I need the main link of a gripper finger. It joins the body to the knuckle that carries the fingertip, with its pin axes 55 mm apart. Two per gripper, so 600 a year.

Zero is the lower axis, in the middle plane. There you straddle the body, 25 mm wide, and a crank on each side of it. The cranks' outer faces are at ±18.6 mm, with 0.75 mm bush flanges on them. They have a 5 mm radius and stay roughly square to your link. When the finger shuts, your link leans 9° past upright over the body, which reaches 25.5 mm above the axis, with an 18.2 mm wide plate on it up to 28.5 mm. At the upper axis you hold the knuckle: 16 mm wide, 0.75 mm flanges, 5.5 mm nose radius. Both pins are 4 mm and must stay still in your part.

It carries 250 N of pull, and 83 N sideways applied 111 mm above the lower axis.

The sideways knock shapes this link: 83 N × 111 mm = 9.2 N·m at the lower pin. I spread it over two cheeks, 4.55 mm thick and about 43 mm apart, so each takes some 210 N.

The cheeks start 19.45 mm from the middle, which leaves 0.1 mm beside each bush flange. From 7.5 mm up, past the cranks, they thicken inward to ±15 mm. The cross-piece begins at 30.8 mm, so it passes over the plate on the body when the finger shuts. Beside it the link narrows to 27 mm, and above it ends in a fork with a 17.7 mm gap for the knuckle. A 3 mm web ties the narrow part together along one edge.

One piece keeps both axes parallel, so I mill it from 7075. The pin holes are reamed to 4 mm for a press fit. Pull is no problem: 250 N over the upper eyes' 56 mm² is under 5 MPa.

The part in CadQuery (millimetres):

```python
"""Inner link. It lies along x from its lower axis, so the brief's heights run along x; the pins run along z, with the middle plane at z = 0."""

import cadquery as cq

INNER_L = 55
LEAD_IN = 0.3
PIN = 4
FLANGE_H = 0.75
SIDE_PLAY = 0.1  # at each flange
GAP = FLANGE_H + SIDE_PLAY
HOUSING_T = 12.5
BAR, BOSS_R, ROOT_R, BLEND = 8.5, 5, 5.5, 3.2
LINK_T = 13.5
KNUCKLE_T = 8
LINK_EDGE = 0.4
CRANK_T = (HOUSING_T + GAP, LINK_T + GAP, 18.6)  # boss, inner face, outer face
INNER_T, INNER_FLARE = 24, (27.5, 39)
INNER_EDGE_FROM = 42  # the bevel leaves out the flare
INNER_CHEEK, INNER_STEP, INNER_ARCH = 15, 7.5, (26.6, 10.8)
INNER_BRIDGE, INNER_WEB = (30.8, 46.5), 3
FORK = KNUCKLE_T + GAP


def reamed(body, x, half):
    """A through hole, H7, with a lead-in at both ends."""
    for plane, z in (("XY", half), ("YX", -half)):
        end = cq.Workplane(plane, origin=(x, 0, z))
        body = body.copyWorkplane(end).pushPoints([(0, 0)]).cskHole(PIN, PIN + 2 * LEAD_IN, 90, depth=half)
    return body


def outline(points, top=BAR):
    """A polygon of (z, x) points, extruded along y up to top; a third number rounds that corner."""
    body = (
        cq.Workplane("ZX", origin=(0, -BAR, 0))
        .polyline([p[:2] for p in points])
        .close()
        .extrude(BAR + top)
    )
    for p in points:
        if len(p) > 2:
            corner = cq.selectors.NearestToPointSelector((p[1], 0, p[0]))
            body = body.edges("|Y").edges(corner).fillet(p[2])
    return body


def both_sides(half):
    return half + [(-p[0], *p[1:]) for p in half[::-1] if p[0]]


def panel(half_w, low, high, r, top=BAR):
    return outline(both_sides([(half_w, low, r), (half_w, high, r)]), top)


def link_blank(length, first_r, second_r, half):
    return (
        cq.Workplane("XY")
        .box(length, BAR, 2 * half, centered=(False, True, True))
        .union(cq.Workplane("XY").cylinder(2 * half, first_r))
        .union(cq.Workplane("XY").cylinder(2 * half, second_r).translate((length, 0, 0)))
        .edges("|Z")
        .filter(lambda e: abs(abs(e.Center().y) - BAR / 2) < 0.001)
        .fillet(BLEND)
        .faces("|Z")
        .edges()
        .chamfer(LINK_EDGE)
    )


step = CRANK_T[2] + GAP
arch, fork = INNER_BRIDGE
sides = [(INNER_T, -10), (INNER_T, INNER_FLARE[0]), (LINK_T, INNER_FLARE[1], BLEND), (LINK_T, INNER_EDGE_FROM)]
window = [(step, -10), (step, INNER_STEP, 2.2), (INNER_CHEEK, INNER_STEP), (INNER_CHEEK, INNER_ARCH[0], BLEND), (INNER_ARCH[1], arch, BLEND)]
link = (
    link_blank(INNER_L, ROOT_R, BOSS_R, INNER_T)
    .intersect(outline(both_sides(sides)))
    .union(link_blank(INNER_L, ROOT_R, BOSS_R, LINK_T))
    .cut(outline(both_sides(window)))
    .cut(panel(FORK, fork, INNER_L + 10, 2.2))
    .cut(panel(FORK, INNER_ARCH[0], INNER_L + 10, 2.2, top=BAR / 2 - INNER_WEB))
)
link = reamed(link, 0, INNER_T)
link = reamed(link, INNER_L, LINK_T)

result = link
```
